- Closes the open end of a small sensor case, leads the cable out and eases its bending.
- Datum: the case's mouth; plus is outward along the cable.
- Case: 8 × 11.4 mm outside, 6 × 9.4 mm inside with 0.5 mm corners.
- Cable: 3.4 mm round, centred. Its sheath starts at −4.4 mm; a circuit board ends at −4.6 mm.
- Liquid potting compound fills the case after this part is in. It must not leak out, and it must hold the part once set.
- The finished sensor is to reach IP67, at −10 to 60 °C.
- 12,000 a year, two for each cylinder.

The part has to grip a cable, flex with it and hold back a liquid, so it is moulded in TPU.

- **Cable hole:** 3.0 mm, stretched 0.4 mm over the cable and bonded to it, so the compound cannot run out along it.
- **Flange:** 8 × 11.2 mm and 1.5 mm thick; it covers the case's mouth. It is glued to the case's rim all round before filling, because the plug has 0.05 mm of play on each side and does not hold the liquid back by itself.
- **Plug:** it reaches 3 mm into the case and stops 1.6 mm short of the board. It is hollow with 0.8 mm walls, so compound surrounds the sheath inside it. Two beads 0.4 mm high narrow the plug's mouth and lock it to the set compound. They are low enough to strip off the mould's core.
- **Tail:** 5.5 mm across and 4.5 mm long, with a 1.25 mm wall as moulded. Two shallow grooves form ribs that help it bend.

CAD program (build123d, mm):

```python
"""Cable bush. z runs along the lead, from the case's mouth."""

from build123d import *

LEAD = 0.3
SIDE_PLAY = 0.2  # the flange is this much shorter than the case's 11.4 mm side
CASE_W = 8
CASE_H = 11.4
CASE_R = 0.6
DRAFT = 1
CASE_WALL = 1
ROOM_R = 0.5
ROOM_W, ROOM_H = CASE_W - 2 * CASE_WALL, CASE_H - 2 * CASE_WALL
FLANGE_L, FLANGE_EDGE, GROMMET_D, GROMMET_L = 1.5, 0.4, 5.5, 4.5
RIBS, RIB_PITCH, RIB_GROOVE, RIB_DEPTH = 2, 1.5, 0.5, 0.25
PLUG_L, PLUG_PLAY, PLUG_WALL = 3, 0.1, 0.8  # the bush's hollow plug, which the potting fills
BEAD_H, BEAD_L = 0.4, 1  # two beads in the plug's mouth key it to the potting
LEAD_D = 3.4
LEAD_GRIP = 0.4  # the bush is stretched over the lead and bonded to it


def half_section(points):
    """Half of a round piece's section, from (diameter, z) corners."""
    with BuildSketch(Plane.XZ) as section:
        Polygon(*[(d / 2, z) for d, z in points], align=None)
    return section.sketch


def groove(outer, root, z, width):
    """Corners of a square groove."""
    return [(outer, z), (root, z), (root, z + width), (outer, z + width)]


def plug_hollow():
    """The room in the cable bush's plug, narrowed at its mouth by the beads."""
    wide, high = ROOM_W - PLUG_PLAY - 2 * PLUG_WALL, ROOM_H - PLUG_PLAY - 2 * PLUG_WALL
    with BuildPart() as hollow:
        with BuildSketch():
            RectangleRounded(wide, high, ROOM_R)
        extrude(amount=BEAD_L - PLUG_L)
        with BuildSketch():
            RectangleRounded(wide, high - 2 * BEAD_H, ROOM_R)
        extrude(amount=-PLUG_L)
    return hollow.part


with BuildPart() as bush:
    with BuildSketch():
        RectangleRounded(CASE_W, CASE_H - SIDE_PLAY, CASE_R)
    extrude(amount=FLANGE_L)
    chamfer(bush.faces().sort_by(Axis.Z)[-1].edges(), FLANGE_EDGE)
    with BuildSketch():
        RectangleRounded(ROOM_W - PLUG_PLAY, ROOM_H - PLUG_PLAY, ROOM_R)
    extrude(amount=-PLUG_L, taper=DRAFT)
    add(plug_hollow(), mode=Mode.SUBTRACT)
    ribs = [corner for n in range(1, RIBS + 1) for corner in groove(GROMMET_D, GROMMET_D - 2 * RIB_DEPTH, FLANGE_L + n * RIB_PITCH - RIB_GROOVE, RIB_GROOVE)]
    tip = FLANGE_L + GROMMET_L
    revolve(half_section([(0, FLANGE_L), (GROMMET_D, FLANGE_L), *ribs, (GROMMET_D, tip - LEAD), (GROMMET_D - 2 * LEAD, tip), (0, tip)]), Axis.Z)
    Hole((LEAD_D - LEAD_GRIP) / 2)

result = bush.part
```
